Background: the hand of a prosthetic arm turns in a friction wrist. This part is the wrist's fixed half, bonded into the nylon forearm socket.

Datum A is the plane, square to the wrist axis, on which the front bush's flange seats. Distances run from A toward the elbow.
- Socket: bore 50.5 mm, starting at 1.5 mm and 15.5 mm deep; beyond that the socket is wider.
- Two pressed-in plastic bushes: sleeves 33.06 mm across and 7 mm long, flanges 38 mm across. One seats at A, the other at 26 mm, facing the elbow.
- A 4 mm pin on the turning half, at 21.5 mm radius, reaches 2.5 mm past A. It must be stopped 90 degrees either side of the back of the hand.
- Loads: 294 N pull with 8.5 N m tilt, 24 N m tilt when the wearer leans on the palm, 1.7 N m twist against the stop.
- Sweat and rain; low mass matters.
- 100 a year.

Two bushes must share one axis and the outside must fit a bore, so this is a lathe part: 6061 aluminium, turned from both ends and anodised against sweat.

A 33 mm bore runs right through and takes both bushes. The hub round it is 37 mm across and 26 mm long, which leaves 2 mm of wall round the rear press fit. The bonding face is 50 mm across, for 0.25 mm of adhesive all round. Over about 14 mm of length it has some 2,150 mm², so the 294 N pull shears the bond with only 0.14 MPa. The 24 N m tilt asks more, up to 0.9 MPa, which is still little for a structural epoxy on roughened nylon. A lip 1.5 mm thick stops on the socket's end and sets the depth.

Between hub and bonding face a hollow 10 mm deep is milled from the rear, which saves about 16 g. The web left in front is 6 mm thick. The stop is an arc slot in it, 4.4 mm wide and 3 mm deep, so the pin's end runs clear by 0.5 mm and 3 mm of metal remains below.

The part in CadQuery (millimetres):

```python
"""Wrist ring.

x runs along the wrist axis toward the hand, with datum A at x = -33; z points out of the back of the hand.
"""

import math

import cadquery as cq

WRIST_RANGE = 90
SOCKET_END = -34.5
COLLAR_D = 55
RING_SEAT, RING_REAR, RING_WEB, RING_FACE = 50, -49, -39, -33  # the ring's bonding face
RING_HUB, RING_HUB_END, RING_HOLLOW = 37, -59, 46  # the hub has a bush in each end, and the pair takes the hand's tilt
WRIST_BUSH_D = 33
STOP_R = 21.5
STOP_SLOT = 4.4
STOP_DEPTH = 3


def turned(profile):
    """Revolves (x, diameter) points about x."""
    return cq.Workplane("XY").polyline([(x, d / 2) for x, d in profile]).close().revolve(360, (0, 0, 0), (1, 0, 0))


RING_OUTSIDE = [(RING_HUB_END, RING_HUB), (RING_REAR, RING_HUB), (RING_REAR, RING_SEAT - 1.6), (RING_REAR + 0.8, RING_SEAT), (SOCKET_END, RING_SEAT), (SOCKET_END, COLLAR_D - 1), (RING_FACE - 0.3, COLLAR_D - 1), (RING_FACE, COLLAR_D - 1.6)]
RING_INSIDE = [(RING_HUB_END, WRIST_BUSH_D + 0.8), (RING_HUB_END + 0.4, WRIST_BUSH_D), (RING_FACE - 0.4, WRIST_BUSH_D), (RING_FACE, WRIST_BUSH_D + 0.8)]


def polar(r, angle):
    return r * math.cos(math.radians(angle)), r * math.sin(math.radians(angle))


def stop_slot():
    """The stop pin runs in this slot."""
    inner, outer = STOP_R - STOP_SLOT / 2, STOP_R + STOP_SLOT / 2
    start, end = 90 - WRIST_RANGE, 90 + WRIST_RANGE
    return (
        cq.Workplane("YZ", origin=(RING_FACE, 0, 0))
        .moveTo(*polar(outer, start))
        .threePointArc(polar(outer, 90), polar(outer, end))
        .tangentArcPoint(polar(inner, end), relative=False)
        .threePointArc(polar(inner, 90), polar(inner, start))
        .tangentArcPoint(polar(outer, start), relative=False)
        .close()
        .extrude(-STOP_DEPTH)
    )


hollow = (
    cq.Workplane("YZ", origin=(RING_REAR, 0, 0))
    .circle(RING_HOLLOW / 2)
    .circle(RING_HUB / 2)
    .extrude(RING_WEB - RING_REAR)
)

result = turned(RING_OUTSIDE + RING_INSIDE[::-1]).cut(hollow).cut(stop_slot())
```
